Needed: the disc that pushes the piston inside a sealant cartridge, with up to 750 N.

The cartridge's bore is 46 mm, and the cartridge can lie 0.7 mm below the rod's axis. The rod is 5.9 mm and steps down to a 4 mm threaded tip, 8 mm long, that passes through the disc. A locking nut, 7 mm across flats and 5 mm high, clamps the disc against the step; a socket must get on it from the front. Neither nut nor tip may stand ahead of the face that pushes, or they would punch into the plastic piston. With the rod drawn back, the disc parks behind the cartridge, where there is 10.5 mm in all. Sealant gets on it and is scraped off. 300,000 a year.

The tip runs 8 mm past the rod's step, so a flat disc would leave the nut and tip standing out in front. Dishing the disc solves that: the hub sits 6 mm behind the rim. With 2 mm of hub, 5 mm of nut and 1 mm of spare thread, the tip ends level with the pushing face. The whole disc is 8 mm deep and parks within the 10.5 mm.

The rim is 38 mm across. That leaves 4 mm a side in the bore, or 3.3 mm with the cartridge lying low, so it doesn't catch on the way in. The dish has sloping walls and 3 mm inside bends, so it presses easily, and its flat floor leaves room for a socket round the nut.

It is 2 mm S355, blanked, dished and pierced with a 4.3 mm hole, then zinc plated. The dish also stiffens the disc between its loaded rim and its hub.

CAD program (CadQuery, mm):

```python
"""Plunger disc."""

from math import atan2, tan
import cadquery as cq

TIP_D = 4
DISC_D, DISC_H = 38, 8  # enters the cartridge's 46 bore
DISC_T = 2
DISH_FOOT_R, DISH_TOP_R, DISH_CORNER = 15, 10, 3
RIVET_PLAY = 0.3  # of the holes for rivets and the rod's tip, before coating


def outline(points):
    """A sketch through corner points; a third number rounds that corner."""
    corners = [p[:2] for p in points]
    sketch = cq.Sketch().polygon(corners + corners[:1])
    for x, y, radius in (p for p in points if len(p) > 2):
        sketch = sketch.vertices(cq.selectors.NearestToPointSelector((x, y, 0))).fillet(radius).reset()
    return sketch


def disc_line(depth):
    """The disc's back (depth 0) or front (depth DISC_T) from the axis to the rim: x, r and a corner radius."""
    shift = depth * tan(atan2(DISC_H - DISC_T, DISH_FOOT_R - DISH_TOP_R) / 2)
    return [(DISC_H - depth, 0), (DISC_H - depth, DISH_TOP_R - shift, DISH_CORNER + DISC_T - depth),
            (DISC_T - depth, DISH_FOOT_R - shift, DISH_CORNER + depth), (DISC_T - depth, DISC_D / 2)]


disc = (
    cq.Workplane("XY")
    .placeSketch(outline(disc_line(0) + disc_line(DISC_T)[::-1]))
    .revolve(360, (0, 0, 0), (1, 0, 0))
    .cut(cq.Workplane("YZ").circle((TIP_D + RIVET_PLAY) / 2).extrude(DISC_H, both=True))
)

result = disc
```
